A gimbal's camera sits on a plate, and this arm carries the plate from an upright bar. The datum is the bar's centre, with x forward, y toward the camera, and z = 0 at the plate's underside.

- Bar: 18.5 (x) by 11.6 mm, with 1.5 mm chamfers on the two corners away from the camera. The arm slides on it and is clamped without shake by an M4 hand screw from the front.
- A tooth 5.4 wide and 4.4 high stands 1.5 mm out of the bar's camera side at its foot. The arm must stop on it with its underside 6 mm past the bar's end.
- Plate: a 45 degree tongue, 8.1 mm at the neck, 12.3 at the foot and 2.65 high, runs along y at x 16.7 and enters from the far end. A catch in the plate needs a stop at x 9.3, y 83.3, in a channel 2.9 wide and 5.6 high.
- A screw with a 7 mm head, and its driver, must reach the plate from below at x 16.7, y 54.
- The 2 kg camera's weight acts at y 75.
- 200,000 a year.

The bar and the plate's groove are offset by 16.7 mm, so the arm is a block with a cranked beam. No extrusion gives that shape. I die-cast it in A380 and machine only what slides and the screw's thread: the bore is broached and the groove milled.

The bore isn't a plain close fit. One corner opposite the screw has a chamfer that meets the bar's. The screw drives the bar up that slope and against the inner face, which takes out the play in both directions.

The block is 16.5 mm high, with a notch 10.4 mm up from its underside that comes down on the tooth. The beam is 10.5 mm deep and hollow underneath. At 60 mm from the load, 19.6 x 60 = 1,176 N mm on its two side walls alone makes about 12 MPa, so stiffness sets the depth. A cast lug, 4 mm high, stops the plate's catch, and a hole through the beam lets the screw and its driver in.

The model, in build123d:

```python
"""Horizontal arm. The origin is where the gimbal's roll and tilt axes meet; the brief's datum lies at (-11.7, -65.8, -48), with x, y and z the same way."""

import math
from functools import cache
from build123d import *

DRAFT = 1.5
COARSE = {1.6: 0.35, 2: 0.4, 2.5: 0.45, 3: 0.5, 4: 0.7, 5: 0.8, 6.35: 1.27}  # 6.35: 1/4-20 UNC
STOCK = 0.35  # left on cast faces that are machined
CLAMP_HEAD_D = 7
BAR_W = 18.5  # both short arms
GROOVE_W, GROOVE_DEEP, GROOVE_LAND = 8.4, 2.8, 0.5
UPRIGHT_X, UPRIGHT_IN, UPRIGHT_OUT = -11.7, -60, -71.6
UPRIGHT_END = -65
ARM_CATCH_W = 5.4
ARM_CATCH_H = 4.4
ARM_CATCH_Y = (-6.5, 1.5)
HEIGHT_DROP = 14.5
BLOCK_X, BLOCK_Y, BLOCK_Z = (-24.5, 3.5), (-75.5, -56.5), (-56.5, -40)
BLOCK_PLAY, BLOCK_RELIEF = 0.08, 0.3
BLOCK_SCREW = (-66, -45.5)
BEAM_X, BEAM_TOP, BEAM_T, BEAM_END, BEAM_GROOVE_END = 5, -48, 10.5, 38, -20
BEAM_LUG, BEAM_LUG_H = (-7.4, 17.5), 4  # the safety catch's stop
LOWER_Y = 10.5
RED_AT = (0, -22.3)


def sin(degrees):
    return math.sin(math.radians(degrees))


def tan(degrees):
    return math.tan(math.radians(degrees))


def trace_corners(corners, closed=True):
    """Lines and arcs through corners (x, y) or (x, y, radius)."""
    points, stops = [Vector(c[0], c[1]) for c in corners], []
    for k, corner in enumerate(corners):
        here = points[k]
        if len(corner) < 3 or not corner[2]:
            stops.append((here,))
            continue
        back, on = (points[k - 1] - here).normalized(), (points[(k + 1) % len(points)] - here).normalized()
        half = back.get_angle(on) / 2
        reach, middle = corner[2] / tan(half), (back + on).normalized() * (corner[2] / sin(half) - corner[2])
        stops.append((here + back * reach, here + middle, here + on * reach))
    edges = []
    for k, stop in enumerate(stops):
        if len(stop) == 3:
            edges.append(Edge.make_three_point_arc(*stop))
        following = stops[(k + 1) % len(stops)][0]
        if (closed or k < len(stops) - 1) and (following - stop[-1]).length > 1e-6:
            edges.append(Edge.make_line(stop[-1], following))
    return Wire(edges)


def outline(*corners):
    """A sketch through corners (x, y) or (x, y, radius); it faces +Z."""
    turning = sum(a[0] * b[1] - a[1] * b[0] for a, b in zip(corners, corners[1:] + corners[:1]))
    return Face(trace_corners(corners if turning > 0 else corners[::-1]))


def oblong(x0, x1, y0, y1, radius=0):
    return outline((x0, y0, radius), (x1, y0, radius), (x1, y1, radius), (x0, y1, radius))


def inset(corners, by):
    """The corners of a convex outline, moved inward."""
    turning = math.copysign(1, sum(a[0] * b[1] - a[1] * b[0] for a, b in zip(corners, corners[1:] + corners[:1])))
    points, moved = [Vector(c[0], c[1]) for c in corners], []
    for k, corner in enumerate(corners):
        a, b = ((q - p).normalized().cross(Vector(0, 0, -turning)) for p, q in ((points[k - 1], points[k]), (points[k], points[(k + 1) % len(points)])))
        point = points[k] + (a + b) * (by / (1 + a.dot(b)))
        moved.append((point.X, point.Y, max(corner[2] - by, 0.6)) if len(corner) > 2 else (point.X, point.Y))
    return moved


def half_section(*corners):
    """Corners (radius, z), ready to revolve about Z."""
    return Plane.XZ * outline(*corners)


def rod(at, along, diameter, length, end_diameter=None):
    """A cylinder or cone that starts at a point."""
    plane = Plane(at, z_dir=along)
    if end_diameter is None:
        return Solid.make_cylinder(diameter / 2, length, plane)
    return Solid.make_cone(diameter / 2, end_diameter / 2, length, plane)


def drafted(sketch, z0, z1, draft=DRAFT):
    """A sketch at z0, drawn to z1 and narrowing on the way."""
    face = Pos(0, 0, z0) * (sketch if z1 > z0 else -sketch)
    return Solid.extrude_taper(face, (0, 0, z1 - z0), draft)


def tapped(at, along, thread, deep, through=False, **more):
    """A tapped hole; deep is the thread's length. A left-hand one is only marked so, and takes a left-hand tap"""
    pitch = COARSE[thread]
    core = round((thread - pitch) * 20) / 20
    tap_depth = deep + 2 * pitch * through
    return dict(at=list(at), along=list(along), d=core, depth=round(tap_depth + 1.6 * pitch + 0.3 * core, 2), tap=thread, tap_depth=tap_depth, **more)


def hole_solid(hole):
    """What drill, tap, reamer and countersink take away."""
    radius, point = hole["d"] / 2, hole["d"] / 2 / tan(59)
    cone = hole["depth"] - point * ("ream" not in hole)
    size = hole.get("tap", hole.get("ream", hole["d"])) / 2
    length = hole.get("tap_depth", cone)
    mouth = hole.get("countersink", 2 * size) / 2
    corners = [(0, -0.05), (mouth + 0.05 * (mouth > size), -0.05), (size, mouth - size), (size, length), (radius, length), (radius, cone), (0, cone + point)]
    corners = [c for k, c in enumerate(corners) if math.dist(c, corners[k - 1]) > 1e-6]
    return Plane(hole["at"], z_dir=hole["along"]) * Solid.revolve(half_section(*corners), 360, Axis.Z)


def holes(table):
    for hole in table:
        add(hole_solid(hole), mode=Mode.SUBTRACT)


BEAM_PLAN = [(BEAM_X + BAR_W / 2, BEAM_END, 1), (BEAM_X - BAR_W / 2, BEAM_END, 1), (BEAM_X - BAR_W / 2, -20, 12), (BLOCK_X[0] + 4, BLOCK_Y[1] - 1.5), (BLOCK_X[1] - 1.5, BLOCK_Y[1] - 1.5),
             (BLOCK_X[1] - 0.5, -48, 4), (BEAM_X + BAR_W / 2, -29, 3)]
BLOCK_BORE = [(UPRIGHT_X + x, y) for x, y in ((BAR_W / 2 + BLOCK_PLAY, UPRIGHT_IN + BLOCK_PLAY), (BAR_W / 2 + BLOCK_PLAY, UPRIGHT_OUT + 1.1), (BAR_W / 2 - 1.1, UPRIGHT_OUT - BLOCK_PLAY),
                                              (1.45 - BAR_W / 2, UPRIGHT_OUT - BLOCK_PLAY), (-BAR_W / 2 - BLOCK_RELIEF, UPRIGHT_OUT + 1.45 - BLOCK_PLAY + BLOCK_RELIEF),
                                              (-BAR_W / 2 - BLOCK_RELIEF, UPRIGHT_IN + BLOCK_PLAY))]
BEAM_HOLES = [tapped((BLOCK_X[1], *BLOCK_SCREW), (-1, 0, 0), 4, BLOCK_X[1] - UPRIGHT_X - BAR_W / 2, through=True)]


def catch_notch():
    """In the block's inner wall: it comes down over the bar's tooth, and stops on it"""
    half, roof = ARM_CATCH_W / 2 + 0.7, UPRIGHT_END + ARM_CATCH_H + HEIGHT_DROP
    return drafted(oblong(UPRIGHT_X - half, UPRIGHT_X + half, UPRIGHT_IN - 1, UPRIGHT_IN + ARM_CATCH_Y[1] + 0.45, 0.5), BLOCK_Z[0], roof, 1)


@cache
def horizontal_arm_casting():
    """A block round the vertical arm and a cranked beam, hollow underneath."""
    under = BEAM_TOP - BEAM_T
    block = oblong(*BLOCK_X, *BLOCK_Y, 2)
    with BuildPart() as arm:
        add(drafted(outline(*BEAM_PLAN), BEAM_TOP, under, 2))
        add([drafted(block, BEAM_TOP, z) for z in BLOCK_Z])
        add(drafted(oblong(BEAM_X + BEAM_LUG[0] - 1.2, BEAM_X + BEAM_LUG[0] + 1.2, BEAM_LUG[1] - 2, BEAM_LUG[1] + 2, 0.5), BEAM_TOP, BEAM_TOP + BEAM_LUG_H, 2))
        bore = outline(*inset(BLOCK_BORE, 0.25))
        add([*(drafted(bore, z, BEAM_TOP) for z in BLOCK_Z), catch_notch()], mode=Mode.SUBTRACT)
        w = GROOVE_W / 2 - STOCK
        add(drafted(oblong(BEAM_X - w, BEAM_X + w, BEAM_GROOVE_END - w, BEAM_END + 6, w - 0.1), BEAM_TOP, BEAM_TOP - GROOVE_DEEP + STOCK, 3), mode=Mode.SUBTRACT)
        add(drafted(oblong(BEAM_X - 6.6, BEAM_X + 6.6, -24, BEAM_END - 2.5, 2.5), under, BEAM_TOP - GROOVE_DEEP - 1.8, 3), mode=Mode.SUBTRACT)
        add(drafted(outline((BEAM_X + 6.3, -26.5, 1.5), (BEAM_X - 9.3, -26.5, 1.5), (BLOCK_X[0] + 9, -53.5, 1.5), (BLOCK_X[1] - 3.8, -53.5, 1.5), (BLOCK_X[1] - 3, -47, 4)), under, BEAM_TOP - 2, 3), mode=Mode.SUBTRACT)
        add(rod((BEAM_X + RED_AT[0], LOWER_Y + RED_AT[1], under), (0, 0, 1), CLAMP_HEAD_D + 0.9, BEAM_T, CLAMP_HEAD_D + 0.3), mode=Mode.SUBTRACT)  # for the plate's screw and its driver
    return arm.part


BEAM_CUTTER_D = 12  # the dovetail cutter's round end stops the lower plate

floor, side = BEAM_TOP - GROOVE_DEEP, GROOVE_W / 2 + GROOVE_DEEP - GROOVE_LAND - BEAM_CUTTER_D / 2
around = lambda r: oblong(BEAM_X - side - r, BEAM_X + side + r, BEAM_GROOVE_END - r, BEAM_END + 10, r)
with BuildPart() as arm:
    add(horizontal_arm_casting())
    extrude(Pos(0, 0, BLOCK_Z[0]) * outline(*BLOCK_BORE), BLOCK_Z[1] - BLOCK_Z[0], mode=Mode.SUBTRACT)
    add(drafted(around(BEAM_CUTTER_D / 2), floor, BEAM_TOP, 45), mode=Mode.SUBTRACT)
    extrude(Pos(0, 0, floor) * oblong(BEAM_X - GROOVE_W / 2, BEAM_X + GROOVE_W / 2, BEAM_GROOVE_END - GROOVE_W / 2, BEAM_END + 10, 3.2), GROOVE_DEEP, mode=Mode.SUBTRACT)
    holes(BEAM_HOLES)

result = arm.part
```
